Inside a robot's shoulder drum, an arm's wires and hoses meet those of the body. This part holds both sides near their plugs. It is fixed to the ring that closes the drum's end, and comes out with the arm. Datum: the ring's inner face, with x upward from the shoulder axis, y level and z into the drum.

- Ring: two M4 threads at x 74, y ±12.
- The shoulder's drive, 116 mm across, stands round the axis up to z 52.
- The part must pass a 180 mm bore on that axis, and end before z 90.
- Two air unions, 8.2 mm across and 28 mm long, lie along y and must be reached from above.
- One bundle arrives on each side, near y ±52, and is tied down near x 42, beyond the drive's end. A tug of 20 N on a tie must do no harm.
- Dry, indoors. 200 a year.

The ties belong beyond the drive's end, so the part has to climb past the drive first. A post of 22 x 10 mm rises at x 62 to 84, 4 mm clear of the drive. At z 73 a cross bar, 114 mm long, carries a finger at each end that points 24 mm down, past x 42. Each finger takes a tie.

Such a shape, with arms in three directions, would need several set-ups to mill and a mould with slides. Nylon powder printing makes it in one piece with no tool.

The weakest section is the bar beside the post, 8 x 6 mm. A 20 N tug gives 20 × 47 / 48 = 20 MPa there, under half of what PA12 bears.

Two 8.4 mm holes through the post take the unions one behind the other. They have 0.2 mm of play there, so they are glued in. The foot is 36 mm wide and 6 thick, with 2 mm fillets to the post. All of it stays within 86 mm of the axis, so it passes the bore.

CAD program (build123d, mm):

```python
"""Line holder."""

from build123d import *

CLEAR = {2: 2.2, 3: 3.4, 4: 4.5, 5: 5.5, 6: 6.6, 16: 18}
COVER_SCREW = 4
HOLDER_X = (62, 84)
HOLDER_T = 10
HOLDER_REACH = 73
HOLDER_FOOT = 6
HOLDER_SCREWS = ((74, -12), (74, 12))
HOLDER_BAR, HOLDER_FINGER, HOLDER_TIE = (56, 64), (24, 10, 6), (42, 52)  # the cross bar's span in x; a finger at each end, and where it takes a tie
UNION_D = 8.2
UNION_PLAY = 0.2
UNIONS_AT = ((73, 68), (73, 56))


def drilled(plane, points, d, depth):
    """Holes that go in against the plane's normal."""
    with Locations(plane), Locations(*points):
        Cylinder(d / 2, depth, align=(Align.CENTER, Align.CENTER, Align.MAX), mode=Mode.SUBTRACT)


def facing(z, way=1):
    """A plane at height z that keeps x, and looks up or down."""
    return Plane((0, 0, z), x_dir=(1, 0, 0), z_dir=(0, 0, way))


(low, high), (under, over), standing = HOLDER_X, HOLDER_BAR, (Align.MIN, Align.CENTER, Align.MIN)
with BuildPart() as part:
    with Locations((low, 0, 0)):
        Box(high - low, 2 * HOLDER_SCREWS[1][1] + 12, HOLDER_FOOT, align=standing)
        Box(high - low, HOLDER_T, HOLDER_REACH + HOLDER_FINGER[2] / 2, align=standing)
    fillet(part.edges().filter_by(Axis.X).group_by(Axis.Z)[1].sort_by(Axis.Y)[1:3], 2)
    with BuildSketch(facing(HOLDER_REACH)) as bar:
        with Locations((under, 0)):
            Rectangle(over - under, 2 * HOLDER_TIE[1] + HOLDER_FINGER[1], align=(Align.MIN, Align.CENTER))
            with GridLocations(0, 2 * HOLDER_TIE[1], 1, 2):
                Rectangle(*HOLDER_FINGER[:2], align=(Align.MAX, Align.CENTER))
        fillet(bar.vertices(), 3)
    extrude(amount=HOLDER_FINGER[2] / 2, both=True)
    drilled(Plane.XZ.offset(HOLDER_T / 2), UNIONS_AT, UNION_D + UNION_PLAY, HOLDER_T)
    drilled(facing(HOLDER_FOOT), HOLDER_SCREWS, CLEAR[COVER_SCREW], HOLDER_FOOT)

result = part.part
```
